A pallet table on a transport vehicle has a welded top frame of 40 mm square steel tube, covered by a 3 mm aluminium sheet. Joists span between its two cross members, whose inner faces are 920 mm apart, and must be flush with them above. From a joist's middle, the sheet is held by M4 screws at 0 and at 400 mm to each side, driven from above. A pallet weighs up to 1,000 kg, and half of that may rest on one joist, spread along it. The table works indoors. Three joists go into each table, so 1,800 are needed a year.

Square tube of 40 × 40 × 3 mm in S235 matches the frame's height, sits flush, and welds to it with a straight saw cut at each end. The length is 920 mm, the full gap between the cross members.

Half the load, 4.9 kN spread along the joist, bends it with 4,900 × 0.92 / 8 = 564 N m. The weakest section is the middle, where a screw hole weakens the upper wall. About 4,300 mm³ remain there, giving 130 MPa, against a yield of 235.

A 3 mm wall holds few turns of thread, and a nut inside the tube could not be reached. The three holes therefore take M4 rivet nuts: 6 mm for the body, countersunk to 7 mm so that the nuts lie flush under the sheet. They are drilled after the frame is welded, so they line up with the sheet whatever the welding has pulled.

The model, in CadQuery:

```python
"""Joist."""

import cadquery as cq

TUBE = 40
TUBE_WALL = 3
TUBE_R = 4
TABLE = 1000
RIVET_NUT = (6, 7, 10.5, 4.5)
TOP_SCREW_YS = (-400, 0, 400)
BEAM_L = TABLE - 2 * TUBE
length = BEAM_L
nuts = TOP_SCREW_YS

bore = (
    cq.Workplane("XY")
    .box(TUBE - 2 * TUBE_WALL, length, TUBE - 2 * TUBE_WALL)
    .edges("|Y")
    .fillet(TUBE_R - TUBE_WALL)
)
tube = (
    cq.Workplane("XY")
    .box(TUBE, length, TUBE)
    .edges("|Y")
    .fillet(TUBE_R)
    .cut(bore)
    .faces(">Z")
    .workplane(origin=(0, 0, TUBE / 2))
    .pushPoints([(0, y) for y in nuts])
    .cskHole(RIVET_NUT[0], RIVET_NUT[1], 90, depth=TUBE / 2)
)

result = tube
```
